The rear end of a 40 mm air cylinder needs a blind cover that also carries the rear stop. Depths run forward from the body's rear face, which may be bolted flat to a machine, so nothing may project.

Seat: 42 mm across and 4.5 mm deep, then a 30° cone to the 40 mm bore. A retaining ring fills a groove from 2 to 3.85 mm and leaves 32 mm free between its lugs. Air enters the bore from 10.5 mm on. Sealing is by a 37.5 × 1.5 mm O-ring.

The stop is a urethane ring, 32.8 mm across with a 34.2 × 0.7 mm lip, lying from 8 to 12.5 mm. A 13 mm screw head on the piston passes through it and, at the hardest stop, reaches 4.1 mm. Load: 4.2 kN outwards; proof pressure 1.5 MPa.

Nothing passes through this cover, so it can be short: it ends 10 mm deep, just before the air entry. It is turned from 6061-T6 bar.

The outside follows the seat. A 41.7 mm coned flange rests on the body's cone, and a 28 mm boss fits inside the ring's lugs and stays 0.5 mm below the rear face. The O-ring groove starts at 6.7 mm, past the cone, where the bore is true.

A 33 mm recess, 2 mm deep, locates the stop, and an undercut of 34.6 mm holds its lip without glue, so it can be pulled out and replaced. In the middle a 16 mm recess goes on to 3 mm from the rear face. That leaves 1.1 mm in front of the screw head at the hardest stop, and a floor 2.5 mm thick. At proof pressure the floor sees about 0.75 × 1.5 × (8 / 2.5)² = 12 MPa.

CAD program (FreeCAD, mm):

```python
"""Head cover. The rear cover"""

from math import radians, tan

import FreeCAD as App
import Part
from FreeCAD import Vector

EDGE = 0.3  # broken edges and small lead-ins
LEAD_ANGLE = 30  # lead-ins that a seal passes
SEAT_D = 42
SEAT_DEPTH = 4.5  # from here one cone runs down to the bore: it leads the seals in and stops the cover
ROD_CHAMFER = 0.5
BUMPER_SEAT_D, BUMPER_SEAT_DEPTH, UNDERCUT_D, UNDERCUT_W = 33, 2, 34.6, 0.8
BOSS_D, BOSS_SINK = 28, 0.5
FLANGE_D, FLANGE_AT = 41.7, 3.9
COVER_D, COVER_END = 39.9, 10
COVER_GROOVE_D, COVER_GROOVE_AT = 37.6, 6.7
HEAD_RECESS_D, HEAD_RECESS_AT = 16, 3  # clears the piston screw for all of the bumper's travel
GASKET_GROOVE_W = 2


def lead_length(radial):
    """Length of a seal lead-in that drops by radial."""
    return radial / tan(radians(LEAD_ANGLE))


def half_section(*points):
    """The face of a round piece, from (diameter, z) corners."""
    corners = [Vector(d / 2, 0, z) for d, z in points]
    return Part.Face(Part.makePolygon(corners + corners[:1]))


def recess(d, depth, edge=EDGE):
    """A flat-bottomed hole with a chamfered mouth, down from the origin."""
    hole = Part.makeCylinder(d / 2, depth, Vector(0, 0, -depth))
    mouth = Part.makeCone(d / 2, d / 2 + edge, edge, Vector(0, 0, -edge))
    return hole.fuse(mouth)


def bumper_seat():
    """A recess with an undercut for the bumper's lip, down from the origin."""
    undercut = Part.makeCylinder(UNDERCUT_D / 2, UNDERCUT_W, Vector(0, 0, -BUMPER_SEAT_DEPTH))
    return recess(BUMPER_SEAT_D, BUMPER_SEAT_DEPTH).fuse(undercut)


def seat_cone(d):
    """The point of that diameter on a cover seat's cone, as (diameter, depth below the end face)."""
    return d, SEAT_DEPTH + lead_length((SEAT_D - d) / 2)


def cover_outline():
    """Boss, coned flange, spigot and O-ring groove, as (diameter, depth below the end face)."""
    groove_end = COVER_GROOVE_AT + GASKET_GROOVE_W
    return [
        (0, BOSS_SINK), (BOSS_D - 2 * ROD_CHAMFER, BOSS_SINK), (BOSS_D, BOSS_SINK + ROD_CHAMFER), (BOSS_D, FLANGE_AT),
        (FLANGE_D, FLANGE_AT), seat_cone(FLANGE_D), seat_cone(COVER_D),
        (COVER_D, COVER_GROOVE_AT), (COVER_GROOVE_D, COVER_GROOVE_AT), (COVER_GROOVE_D, groove_end), (COVER_D, groove_end),
        (COVER_D, COVER_END - lead_length(EDGE)), (COVER_D - 2 * EDGE, COVER_END),
    ]


cover = half_section(*cover_outline(), (0, COVER_END)).revolve(Vector(0, 0, 0), Vector(0, 0, 1), 360)
cover = cover.cut(bumper_seat().translated(Vector(0, 0, COVER_END)))
cover = cover.cut(Part.makeCylinder(HEAD_RECESS_D / 2, COVER_END - HEAD_RECESS_AT, Vector(0, 0, HEAD_RECESS_AT)))

result = cover.removeSplitter()
Part.show(result)
```
